Design the seat for a removable lid in the deck of an unmanned aeroplane. It joins the deck's underside and carries the lid's seal and screws. x runs aft, y from the middle, z up from the fuselage seam. Deck and lid are both 1.3 mm thick and flush: flat at z 58 out to y 65, then a quarter ellipse down to about y 126 at z 0. The lid spans x 290 to 506, with half widths of 108 mm in front and 112 behind, corners of 14 mm radius and a 1 mm gap all round. Its M3 screws are at x 301 and 495, y ±41, and each pulls with 14 N. The seal is foam tape, 6 x 1.5 mm, to be squeezed to 1 mm. Threaded inserts are 4 mm across and 5 long. Under each side runs a stiffener whose top is at z 30. Twenty a year.

A ring that follows a curved deck, with a step and four posts, suits powder printing in PA12: at twenty a year it needs no tool.

The ring reaches 5.5 mm outside the lid's edge and 8 mm inside it. The outer part is the bond to the deck, with 0.12 mm left for glue. Inside the opening the face steps down to 2.3 mm below the outer surface, so the tape has exactly 1 mm under the lid. The section is 1.5 mm thick there and about 2.4 mm under the deck.

Four bosses, 9 mm across and 8 high, reach up to the lid's underside at z 56.7. The lid lands on them, so tightening a screw cannot crush the seal further. They start 6.5 mm in from the lid's edge, just clear of the tape. Their 4 mm holes take the inserts. Along the sides the ring is cut flat at z 30.1, on top of the stiffeners.

The part in CadQuery (millimetres):

```python
"""Nose sill."""

import math
import cadquery as cq

GLUE = 0.12  # bond line
PLY = 6
LEFT, RIGHT = -1, 1
SIDES = (LEFT, RIGHT)
FUSELAGE = [
    (230, 64, 124, 58, 108),
    (330, 65, 126, 58, 113),
    (450, 65, 127, 58, 115),
    (900, 65, 127, 58, 115),
    (1215, 64, 119, 58, 115),
    (1290, 62, 114, 58, 118),
    (1390, 57, 105, 58, 103),
    (1490, 53, 94, 58, 75),
    (1620, 50, 78, 58, 48),
    (1706, 48, 67, 58, 34),
    (1782, 32, 55, 50, 20),
]
TOP = 58
WALL = 1.3
CEILING = TOP - WALL
HATCH = (290, 506, 108, 112, 14)
SEAM = 1
SCREW_IN = 11  # from a hatch's edge to its screws
NARROW = 41  # half the spacing of hatch screws
HATCH_SCREWS = [(HATCH[0] + SCREW_IN, NARROW), (HATCH[1] - SCREW_IN, NARROW)]
SILL_LAP, SILL_LAND, SILL_T = 5.5, 8, 1.5  # from a hatch's edge, under the deck and under the hatch; thickness
TAPE = (6, 1.5, 1)
SILL_DEPTH = WALL + TAPE[2] + SILL_T
BOSS, INSERT = (9, 8), (4, 5)  # a hatch is screwed down onto these
LONGERON_Z = 27
LONGERON_TOP = LONGERON_Z + PLY / 2


def sin(angle):
    return math.sin(math.radians(angle))


def cos(angle):
    return math.cos(math.radians(angle))


def pairs(points):
    return [(x, side * y) for x, y in points for side in SIDES]


def station(x):
    """Flat, half width, top and depth at x, on smooth curves through the rows that never overshoot them."""
    rates = [[(v - u) / (b[0] - a[0]) for u, v in zip(a[1:], b[1:])] for a, b in zip(FUSELAGE, FUSELAGE[1:])]
    slopes = [rates[0], *([2 * p * q / (p + q) if p * q > 0 else 0 for p, q in zip(a, b)] for a, b in zip(rates, rates[1:])), rates[-1]]
    k = min(max(sum(row[0] <= x for row in FUSELAGE) - 1, 0), len(rates) - 1)
    h = FUSELAGE[k + 1][0] - FUSELAGE[k][0]
    t = (x - FUSELAGE[k][0]) / h
    return [(1 + 2 * t) * (1 - t) ** 2 * a + t * (1 - t) ** 2 * h * p + t * t * (3 - 2 * t) * b + t * t * (t - 1) * h * q
            for a, b, p, q in zip(FUSELAGE[k][1:], FUSELAGE[k + 1][1:], slopes[k], slopes[k + 1])]


def arch(x, inset):
    """The upper outline at x, from the left seam to the right one, closed straight across at the seams."""
    flat, half, top, _ = station(x)
    half, top = half - inset, top - inset
    shoulder = [(flat + (half - flat) * cos(a), top * sin(a)) for a in range(0, 91, 10)]
    left, right = [(-y, z) for y, z in shoulder], shoulder[::-1]
    return (
        cq.Workplane("YZ", origin=(x, 0, 0))
        .spline(left, parameters=list(range(10)))
        .lineTo(*right[0])
        .spline(right, parameters=list(range(10)))
        .close()
        .val()
    )


def steps(start, end, step=16):
    count = max(round((end - start) / step), 2)
    return [start + (end - start) * k / count for k in range(count + 1)]


def under(depth):
    """What lies deeper than that below the outside, round the hatch."""
    sections = [arch(x, depth) for x in steps(HATCH[0] - 24, HATCH[1] + 24)]
    return cq.Workplane(obj=cq.Solid.makeLoft(sections))


def opening(grow):
    """The plan of the hatch, grown and drawn up from the longerons through the deck."""
    front, rear, a, b, radius = HATCH
    return (
        cq.Workplane("XY", origin=(0, 0, LONGERON_TOP + GLUE))
        .polyline([(front - grow, -a - grow), (rear + grow, -b - grow), (rear + grow, b + grow), (front - grow, a + grow)])
        .close()
        .extrude(TOP)
        .edges("|Z")
        .fillet(radius + grow)
    )


def sill():
    """A frame that is bonded under the deck round the hatch. It is stepped down for the seal, and has the bosses for its screws."""
    screws = cq.Workplane("XY", origin=(0, 0, CEILING)).pushPoints(pairs(HATCH_SCREWS))
    bosses = screws.circle(BOSS[0] / 2).extrude(-BOSS[1])
    holes = (
        cq.Workplane("XY", origin=(0, 0, CEILING))
        .pushPoints(pairs(HATCH_SCREWS))
        .circle(INSERT[0] / 2)
        .extrude(-TOP)
    )
    return (
        opening(SILL_LAP)
        .cut(opening(-SILL_LAND))
        .intersect(under(WALL + GLUE))
        .cut(under(SILL_DEPTH))
        .cut(opening(SEAM).cut(under(WALL + TAPE[2])))
        .union(bosses)
        .cut(holes)
    )


result = sill()
```
